- Carries one driven wheel of a 77 kg indoor robot and lets it rise and fall. 6,000 a year.
- Datum: the pivot axis, level and crosswise, 54 mm above the floor. A 10 mm pin passes through a fixed block 39.2 mm wide, which reaches 28 mm behind the pivot, and 53 mm with its foot under the lower stop; flanged bushes, 12 mm outside with 1 mm flanges, are available.
- Axle clamp: foot 34 × 56 mm, centred 100 mm behind the pivot, seat 12.5 mm above it; four M6 screws from above on 18 × 30 mm, two 5 mm dowels 46 mm apart lengthwise.
- Spring seat: 38 mm across, 155 mm behind, same level, one M6 screw from below.
- Rubber stops, 15 mm across: one 43 mm behind with its top 1 mm above the pivot, one 50 mm behind with its underside 26 mm above. Swing about 8.5° down, 13° up.
- Tyre load up to 355 N with 176 N of thrust, 52 mm outboard of the arm's middle.
- Room: 29 mm each side of the middle, 182 mm behind, 14 mm ahead, where a castor swivels, and 19 mm below the pivot with the arm level, for the robot's ground clearance of 35 mm.

The tyre pulls 52 mm off centre, so the arm has to resist twist as well as bending. I bend a channel from 4 mm S235, 50 mm wide, and run its two cheeks ahead to the pivot. Their bushes then sit 46 mm apart and take the twist as a couple: 355 × 52/46 = 400 N each. With half the pivot's own load, about 85 N, that bends a cheek where it is lowest, 22 mm high and 35 mm behind the pin: 485 × 35/(4 × 22²/6) = 53 MPa, far below yield.

The web starts behind the block and swings between the two stops. A notch in each cheek ends below the web's bend, so the bend has a free end. Clamp and spring share the flat web. Clinched M6 nuts take the clamp screws, so these are driven from above alone. Behind the stops the cheeks narrow to 11 mm below the pivot, which leaves the tail about 17 mm over the floor when the wheel droops. The bush seats and dowel holes are reamed, because they aim the wheel.

The model, in FreeCAD:

```python
"""Swing arm. A channel whose cheeks reach ahead to its pivot; its web swings between two buffers."""

import math

import FreeCAD as App
import Part
from FreeCAD import Vector

SIDES = (1, -1)
CLEARANCE = {2.9: 3.2, 3: 3.4, 3.5: 3.9, 4: 4.5, 5: 5.5, 6: 6.6, 8: 9}  # holes for screws
CLINCH_HOLE = {3: 4.2, 4: 5.4, 5: 6.4, 6: 8.7}  # for self-clinching nuts
SKIRT_Z = 35  # ground clearance
ARM_W = 50
ARM_T = 4
ARM_Z = 62.5
WEB_Y = -65  # where the arm's web begins
CHEEK_Z = 43
CHEEK_END = 76
PIVOT_Y = -100
PIVOT_Z = 54  # a newton of thrust presses the tyre down with 0.54 N more, and a newton of braking with as much less
BUSH_D = 12
NOSE_R = 11
DOWEL_HOLE = {"press": 4.98, "slip": 5.05, "loose": 5.2}
SADDLE_DOWEL = (35, 46)  # length, pitch
CHEEK_STEP = (45, 65)  # behind the pivot, where the cheeks narrow
CHEEK_RELIEF = 6  # between a cheek's nose and the web's bend
CLAMP_PITCH = (18, 30)
SPRING_Y = 55


def grid(across, along, centre=(0, 0)):
    """The four corners of a hole pattern."""
    return [(centre[0] + a * across / 2, centre[1] + b * along / 2) for b in SIDES for a in SIDES]


SADDLE_DOWELS = [(0, s * SADDLE_DOWEL[1] / 2) for s in SIDES]


def outline(*corners):
    """A flat polygon; a fourth number rounds that corner."""
    points = [Vector(*c[:3]) for c in corners]
    bends = []  # each corner's points: one if sharp, three along the arc if round
    for i, corner in enumerate(corners):
        point = points[i]
        if len(corner) == 3:
            bends.append([point])
            continue
        radius = corner[3]
        back = (points[i - 1] - point).normalize()
        ahead = (points[(i + 1) % len(points)] - point).normalize()
        half = back.getAngle(ahead) / 2
        reach = radius / math.tan(half)
        middle = point + (back + ahead).normalize() * (radius / math.sin(half) - radius)
        bends.append([point + back * reach, middle, point + ahead * reach])
    edges = []
    for i, bend in enumerate(bends):
        edges.append(Part.LineSegment(bends[i - 1][-1], bend[0]).toShape())
        if len(bend) == 3:
            edges.append(Part.Arc(*bend).toShape())
    return Part.Face(Part.Wire(edges))


def holes(points, d, z, reach=6):
    """Upright holes through the wall that lies at z."""
    return [Part.makeCylinder(d / 2, 2 * reach, Vector(px, py, z - reach)) for px, py in points]


x, web, cheek, end, axle = ARM_W / 2 - ARM_T, ARM_Z - PIVOT_Z, CHEEK_Z - PIVOT_Z, CHEEK_END - PIVOT_Y, -PIVOT_Y
start, top, keel, neck = WEB_Y - PIVOT_Y, web + 2 * ARM_T, SKIRT_Z - PIVOT_Z, web - ARM_T - 1.5

# bent sheet, with inside radii of one thickness
section = outline((-x, end, keel), (-x, end, web, ARM_T), (x, end, web, ARM_T), (x, end, keel),
                  (ARM_W / 2, end, keel), (ARM_W / 2, end, web + ARM_T, 2 * ARM_T),
                  (-ARM_W / 2, end, web + ARM_T, 2 * ARM_T), (-ARM_W / 2, end, keel))
channel = section.extrude(Vector(0, start - end, 0))
cheeks = [Part.makeBox(ARM_T, start + NOSE_R, NOSE_R - keel, Vector(left, -NOSE_R, keel)) for left in (x, -ARM_W / 2)]
arm = channel.multiFuse(cheeks).removeSplitter()

side = [(-NOSE_R, NOSE_R, 10), (-NOSE_R, keel, 10), (CHEEK_STEP[0], keel, 10), (CHEEK_STEP[1], cheek, 10), (end, cheek, 4),
        (end, top), (start, top), (start, neck, 1), (start - CHEEK_RELIEF, neck, 6), (NOSE_R, NOSE_R, 10)]
arm = arm.common(outline(*[(-ARM_W, *corner) for corner in side]).extrude(Vector(2 * ARM_W, 0, 0)))

cuts = [Part.makeCylinder(BUSH_D / 2, 2 * ARM_W, Vector(-ARM_W, 0, 0), Vector(1, 0, 0))]
cuts += holes(grid(*CLAMP_PITCH, (0, axle)), CLINCH_HOLE[6], web)
cuts += holes([(0, axle + y) for _, y in SADDLE_DOWELS], DOWEL_HOLE["slip"], web)
cuts += holes([(0, SPRING_Y - PIVOT_Y)], CLEARANCE[6], web)

result = arm.cut(cuts).removeSplitter()
Part.show(result)
```
